A passenger of up to 90 kg reclines in an open aircraft cage, and this part supports the back, with some hold at the sides of the ribs.

It lies on two 6061 back rails, 35 mm wide, with centres 127.5 mm either side of the middle. Measure up the rails from the hip corner, where their centre lines meet those of the seat's rails; the upper faces meet 17 mm further up. Tubes 35 mm wide cross between the rails, level with their upper faces, at 70, 300, 640 and 790 mm. The one at 640 mm anchors the shoulder straps by two M8 bolts, 70 mm either side of the middle. Cushions 250 mm wide or less are taped on, between 70 and 795 mm.

From 766 mm upward each rail has a cable window in its upper face, 24 mm wide and centred on the rail. Its rubber edging stands 2 mm beyond the opening all round and must stay free. On the outer 3 mm of each rail's upper face stand a lug for the lap belt, from 37 to 83 mm, and a gusset to the roof, from 630 mm upward. Twenty a year; low mass counts.

The rails and cross tubes already form a ladder, so the panel only has to bridge its openings. Laser-cut 2 mm 5052 does that, welded to the rails and to every cross tube.

The sheet is 778 mm long and laps 30 mm onto each rail, which leaves 2 mm to the lug and the gusset. At 756 mm it steps in to 112 mm from the middle, which leaves 1.5 mm to the edging of the cable windows.

Slots 17 mm wide, laid in chevrons, lighten it and leave bars of about 13 mm. They stop short of each cross tube, so there is whole metal for the welds. Two 9 mm holes let the strap bolts through to their tube, and the belt load doesn't hang on the sheet.

A wing on each side, from 285 to 520 mm, is folded up by 50° to hold the ribs. It narrows from 76 to 40 mm towards the shoulder and is slotted too.

The model, in FreeCAD:

```python
"""Back panel."""

import math
import FreeCAD as App
import Part
from FreeCAD import Vector

X = Vector(1, 0, 0)
Z = Vector(0, 0, 1)
KEEL = (35, 45, 2)
PANEL = 2
SIDE = 145  # outer face of the side frames
CLEAR = SIDE - KEEL[0]
BACK_X = (22, 800)
BACK_WING = (285, 520)
SHOULDER_X = 640
ANCHOR_Y = 70
HARNESS_HOLE = 9


def whole(half):
    """A plan from its left half, which starts and ends on the centre line."""
    return [*half[1:-1], *[(p[0], -p[1], *p[2:]) for p in half[-2:0:-1]]]


def outline(*corners):
    """A face through corners (x, y) or (x, y, radius)."""
    points = [Vector(c[0], c[1], 0) for c in corners]
    ends, arcs = [], []
    for i, (x, y, *radius) in enumerate(corners):
        corner = points[i]
        if not radius:
            ends.append((corner, corner))
            arcs.append(None)
            continue
        r = radius[0]
        before = (points[i - 1] - corner).normalize()
        after = (points[(i + 1) % len(points)] - corner).normalize()
        half = before.getAngle(after) / 2
        start = corner + before * (r / math.tan(half))
        end = corner + after * (r / math.tan(half))
        middle = corner + (before + after).normalize() * (r / math.sin(half) - r)
        ends.append((start, end))
        arcs.append(Part.Arc(start, middle, end).toShape())
    edges = []
    for i, arc in enumerate(arcs):
        if arc:
            edges.append(arc)
        edges.append(Part.LineSegment(ends[i][1], ends[(i + 1) % len(ends)][0]).toShape())
    return Part.Face(Part.Wire(edges))


def slot(a, b, width):
    a, b = Vector(a[0], a[1], 0), Vector(b[0], b[1], 0)
    along = (b - a).normalize() * (width / 2)
    side = Vector(-along.y, along.x, 0)
    return Part.Face(Part.Wire([
        Part.LineSegment(a - side, b - side).toShape(),
        Part.Arc(b - side, b + along, b + side).toShape(),
        Part.LineSegment(b + side, a + side).toShape(),
        Part.Arc(a + side, a - along, a - side).toShape(),
    ]))


def hatch(x0, x1, y0, y1, run, pitch, width):
    """Slanted slots with their ends on a field's border; each moves by run along x on its way from y0 to y1."""
    slots = []
    for k in range(-4, 30):
        x = x0 + k * pitch
        t0, t1 = sorted(((x0 - x) / run, (x1 - x) / run))
        t0, t1 = max(t0, 0), min(t1, 1)
        if t1 - t0 > 0.2:
            slots.append(slot(*[(x + run * t, y0 + (y1 - y0) * t) for t in (t0, t1)], width))
    return slots


def chevrons(x0, x1, y0, y1, pitch, width):
    return [s for hand in (-1, 1) for s in hatch(x0, x1, hand * y0, hand * y1, y1 - y0, pitch, width)]


def pierced(face, slots=(), holes=(), d=0):
    """A sheet on z = 0 with slots and round holes through it."""
    tools = [s.translated(Z * -1).extrude(Z * (PANEL + 2)) for s in slots]
    tools += [Part.makeCylinder(d / 2, PANEL + 2, Vector(x, y, -1)) for x, y in holes]
    return face.extrude(Z * PANEL).cut(tools)


BACK_WAY = (766, 854, 24)


def wings(x0, x1, y, angle, wing):
    """A flange on each long side; the left one is the mirror image of the right."""
    axis = Vector(0, 0, 2 * PANEL)
    length = x1 - x0
    edge = Part.Face(Part.makePolygon([
        Vector(0, 0, 0), Vector(length, 0, 0), Vector(length, 0, PANEL), Vector(0, 0, PANEL), Vector(0, 0, 0)]))
    bend = edge.revolve(axis, X, angle)
    flange = bend.fuse(wing.rotated(axis, X, angle))
    image = flange.mirror(Vector(0, 0, 0), Vector(0, 1, 0))
    return [flange.translated(Vector(x0, y, 0)), image.translated(Vector(x0, -y, 0))]


def narrowed(x0, x1, at):
    """A seat panel that lies on both rails, and from one place on leaves their cable ways free."""
    return outline(*whole([(x0, 0), (x0, 5 - SIDE), (at, 5 - SIDE), (at, -CLEAR - 2, 4), (x1, -CLEAR - 2), (x1, 0)]))


def back_panel():
    length = BACK_WING[1] - BACK_WING[0]
    wing = pierced(outline((0, 0), (length, 0), (length, 40, 10), (0, 76, 10)),
                   [slot((x, 30 - x / 14), (x + 6, 59 - x / 6), 16) for x in range(18, length - 20, 32)])
    slots = [*chevrons(110, 266, 20, 92, 42, 17), *chevrons(334, 604, 20, 92, 42, 17), *chevrons(676, 756, 20, 92, 42, 17)]
    panel = pierced(narrowed(*BACK_X, BACK_WAY[0] - 10), slots, [(SHOULDER_X, y) for y in (-ANCHOR_Y, ANCHOR_Y)], HARNESS_HOLE)
    return panel.fuse(wings(*BACK_WING, SIDE - 5, 50, wing)).removeSplitter()


result = back_panel()
Part.show(result)
```
